The lower half of a drone's slide-in battery case has to hold the cell and lock the pack in the body, yet let go to a finger and thumb. Taking the pack's front, underside and centreline as datum, the bay has rails at height 0, the rear pair of which runs up to the rear wall with 8.7 mm free between them, and is 29 mm wide between its guides. The body's rear wall stands from 77.7 to 78.8 mm back, with its top edge at height 0. The cell is 26 x 65 x 12 mm, centred 41.5 mm back on a 2 mm pad. A charge board, 25 x 13.6 x 1 mm, stands upright 6.2 mm back and must withstand plugging: a power socket of 8 x 6 mm is 4.5 mm to the right and a USB-C port 6.5 mm to the left, both 8.2 mm up. The upper half meets this one at that height. Yearly need: 100,000.

I make the lock part of the tray, so the pack needs no separate spring. ABS moulds well with 1 mm walls and stands the bending where it is 1.6 mm thick.

The lock is a tongue cut free in the floor, 16 mm wide, 1.6 mm thick and rooted 62.5 mm back. A ramped barb under it drops 1 mm below the rear wall's top edge, on the wall's inner side. Lifting the barb clear takes about 6 N at the thumb pad, 22 mm from the root, and stresses the root to 6 x 22 / 6.8 = 19 MPa, about half of what ABS yields at. The floor is 1.6 mm thick too, from side to side over the 9.5 mm ahead of the root. At 1 mm, the same 6 N would bend the 19 mm of it next to the tongue to 6 x 24 / 3.2 = 45 MPa, above ABS's yield of about 40; at 1.6 mm it sees 6 x 24 / 8.1 = 18 MPa. This strip passes the load to the side walls, half each way, which twists it to 72 / 7.2 = 10 MPa. It still gives, about a quarter as much as at 1 mm, so the barb lifts at less than 6 N. The cell's pad must end ahead of the strip, so its designer is asked for one 37 mm long, from 15.5 to 52.5 mm back. The thumb pad hangs 4 mm below the floor, behind the wall, so pinching the tail frees the pack and grips it in one move; ribs on pad and sides help.

The case is 28.8 mm wide, 0.1 mm clear of each guide. Its nose is chamfered to find the bay. Ribs form a slot that takes the plugging forces from the charge board, and others stop the cell at each end. A 0.6 mm lip locates the upper half.

The part in CadQuery (millimetres):

```python
"""Battery tray. The pack's front is at y = 7.5 and its underside at z = 19.5; y runs back, and +x is the pack's left."""

import math
import cadquery as cq

WALL = 1.1
DRAFT, PIN_DRAFT = 1, 0.6
SIDES = (1, -1)
SILL_Z = 19.5
STERN_Y = 86.3
PACK_HALF, PACK_LOW, PACK_SEAM, PACK_TOP, PACK_FRONT, PACK_END, PACK_WALL = 14.4, SILL_Z, 27.7, 36, 7.5, 96, 1
PACK_LEAD = 1.2  # chamfer on its nose
GRIP_RIBS, GRIP_H = (89.6, 91.6, 93.6), 0.5
LATCH_ROOT = 70
LATCH_W = 16
LATCH_T = 1.6
BARB_W, BARB_H, PAD_FRONT, PAD_H = 7.6, 1, 87.4, 4
CELL_SIZE = (26, 65, 12)
CELL_Y = 49
CHARGE_BOARD, CHARGE_Y = (25, 13.6, 1), 6.2  # from the front of the case
PLUG_X = -4.5
PLUG_W = 8
PLUG_H = 6
USB_X = 6.5


def lean(height, draft=DRAFT):
    return abs(height) * math.tan(math.radians(draft))


def oblong(x0, x1, y0, y1, r=0):
    return (*sorted((x0, x1)), *sorted((y0, y1)), r)


def around(x, y, width, length, r=0):
    return oblong(x - width / 2, x + width / 2, y - length / 2, y + length / 2, r)


def outline(plan, z=0, inset=0):
    """A sketch of an oblong at the height z, with every edge moved in by inset."""
    x0, x1, y0, y1, r = plan
    sketch = cq.Sketch().rect(x1 - x0 - 2 * inset, y1 - y0 - 2 * inset)
    if r:
        sketch = sketch.vertices().fillet(r - inset)
    return sketch.moved(cq.Location((x0 + x1) / 2, (y0 + y1) / 2, z))


def block(plan, z0, z1, inset=0, draft=DRAFT):
    """A drafted prism: the outline stands at z0 and narrows toward z1."""
    return (
        cq.Workplane("XY")
        .placeSketch(outline(plan, z0, inset), outline(plan, z1, inset + lean(z1 - z0, draft)))
        .loft(ruled=True)
    )


PACK_PLAN = oblong(-PACK_HALF, PACK_HALF, PACK_FRONT, PACK_END, 2)


def pack_skin(inset=0):
    """The half of the case between its seam and its underside."""
    front, low, tail = PACK_FRONT - 1 + inset, PACK_LOW + inset, PACK_END + 2
    lead = PACK_LEAD + 1 - inset * (2 - math.sqrt(2))
    side_view = [(front, low + lead), (front + lead, low), (tail, low), (tail, PACK_TOP), (front, PACK_TOP)]
    return block(PACK_PLAN, PACK_SEAM, PACK_LOW - 1, inset).intersect(
        cq.Workplane("YZ").polyline(side_view).close().extrude(20, both=True)
    )


# a slot for the charge board, which takes the plugs' forces, and a stop at each end of the cell
board, cell = PACK_FRONT + CHARGE_Y, CELL_SIZE[1] / 2 + 0.3
behind = (board + CHARGE_BOARD[2] + 0.03, CELL_Y - cell)
ribs = block(oblong(-PACK_HALF, PACK_HALF, *behind), PACK_LOW, PACK_SEAM - 2, draft=PIN_DRAFT)
for side in SIDES:
    for x, (y0, y1) in (
        (11.3, (board - 1.23, board - 0.03)),
        (11.3, behind),
        (LATCH_W / 2 + 1.6, (CELL_Y + cell, CELL_Y + cell + 1.2)),
    ):
        ribs = ribs.union(block(oblong(side * x, side * PACK_HALF, y0, y1), PACK_LOW, PACK_SEAM - 0.7, draft=PIN_DRAFT))
ribs = ribs.intersect(pack_skin(PACK_WALL - 0.2))

# power socket; USB-C socket, 9 x 3.3
openings = cq.Workplane("XZ", origin=(0, PACK_FRONT - 1, 0))
plug = openings.center(PLUG_X, PACK_SEAM).rect(PLUG_W + 0.2, PLUG_H + 0.1).extrude(-3)
usb = openings.center(USB_X, PACK_SEAM).rect(9.2, 3.4).extrude(-3).edges("|Y").fillet(1.6)

tray = (
    pack_skin()
    .union(block(PACK_PLAN, PACK_SEAM, PACK_SEAM + 0.6, 0.5))  # the tray's lip sets the lid for welding
    .cut(block(PACK_PLAN, PACK_SEAM, PACK_SEAM + 0.6, PACK_WALL, 0))
    .cut(pack_skin(PACK_WALL))
    .union(ribs)
    .cut(plug)
    .cut(usb)
)

# The tray's rear wall is open over the latch.
tray = tray.cut(block(around(0, PACK_END, LATCH_W + 2, 4), PACK_LOW - 1, PACK_SEAM + 1, draft=-3))

catch, half, top = STERN_Y - WALL - 0.3, LATCH_W / 2, PACK_LOW + LATCH_T
# The latch's root: the floor is thicker from side to side, and the cell's pad must end ahead of it
tray = tray.union(
    block(oblong(0.5 - PACK_HALF, PACK_HALF - 0.5, LATCH_ROOT - 9.5, LATCH_ROOT + 0.5), PACK_LOW + 0.5, top, draft=0)
)
tray = tray.union(block(oblong(-half, half, LATCH_ROOT, PACK_END), PACK_LOW, top, draft=0))
for side in SIDES:
    tray = tray.cut(
        block(oblong(side * half, side * (half + 1), LATCH_ROOT, PACK_END + 1, 0.45), PACK_LOW - 1, top + 0.5, draft=0)
    )
    for y in GRIP_RIBS:
        tray = tray.union(
            block(around(side * (PACK_HALF - 0.2), y, 2 * GRIP_H + 0.4, 1.1, 0.4), PACK_SEAM, PACK_LOW + 1, draft=PIN_DRAFT)
        )

barb = (
    cq.Workplane("YZ")
    .polyline([(catch - 3.2, PACK_LOW), (catch - 0.4, PACK_LOW - BARB_H), (catch, PACK_LOW - BARB_H), (catch, PACK_LOW)])
    .close()
    .extrude(BARB_W / 2, both=True)
)
tray = tray.union(barb)

pad = oblong(-half, half, PAD_FRONT, PACK_END)  # the thumb pad hangs clear of the stern and reaches the tail
tray = tray.union(block(pad, PACK_LOW, PACK_LOW - PAD_H, draft=3))
tray = tray.cut(block(pad, top, PACK_LOW - PAD_H + 1.2, 1.2, 3))
for y in GRIP_RIBS:
    tray = tray.union(block(around(0, y + 1, LATCH_W - 2, 1.1), PACK_LOW - PAD_H, PACK_LOW - PAD_H - GRIP_H, draft=15))

result = tray
```
